A steel tube of 25 × 2 mm stands out from the back of a robot's elbow and carries a hanging supply conduit; this part, made 100 times a year, ends the tube and fixes it to an aluminium cover. The cover offers a flat round recess of 54 mm with four M5 threads on a 40 mm circle, concentric with the tube, and when somebody snags the conduit the joint sees a bending moment of up to 60 N m from any side.

The tube is steel, so a steel disc welded round it is the simplest end. It is laser-cut from 6 mm S235 and painted with the tube.

The disc is 52 mm across, which drops into the recess with 1 mm all round. The 25.2 mm hole lets the tube enter square before welding. Between the tube and an M5 screw head there is 3.2 mm, which limits the weld's size there.

Under 60 N m the disc tips on its rim, and at worst a single far screw pulls about 790 N. From screw to tube wall the lever is 7.5 mm. On a strip 20 mm wide that gives 790 × 7.5 / (20 × 6² / 6) = 49 MPa. The low stress leaves margin for the weld, and the thickness helps the disc stay flat as it cools.

CAD program (FreeCAD, mm):

```python
"""Boom foot."""

import math
import FreeCAD as App
import Part
from FreeCAD import Vector

CLEARANCE = {3: 3.4, 4: 4.5, 5: 5.5, 6: 6.6, 8: 9, 10: 11, 12: 13.5, 16: 17.5}
O = (0, 0)


def polar(r, angle, centre=O):
    return centre[0] + r * math.cos(math.radians(angle)), centre[1] + r * math.sin(math.radians(angle))


def circle_of(pcd, count, start=0, centre=O):
    return [polar(pcd / 2, start + 360 * k / count, centre) for k in range(count)]


BOOM_D = 25
BOOM_FOOT = 52
BOOM_FOOT_T = 6


def boom_screws(centre=O):
    return circle_of(40, 4, 45, centre)


foot = Part.makeCylinder(BOOM_FOOT / 2, BOOM_FOOT_T)
foot = foot.cut(Part.makeCylinder(BOOM_D / 2 + 0.1, BOOM_FOOT_T))
for x, y in boom_screws():
    foot = foot.cut(Part.makeCylinder(CLEARANCE[5] / 2, BOOM_FOOT_T, Vector(x, y, 0)))

result = foot
Part.show(result)
```
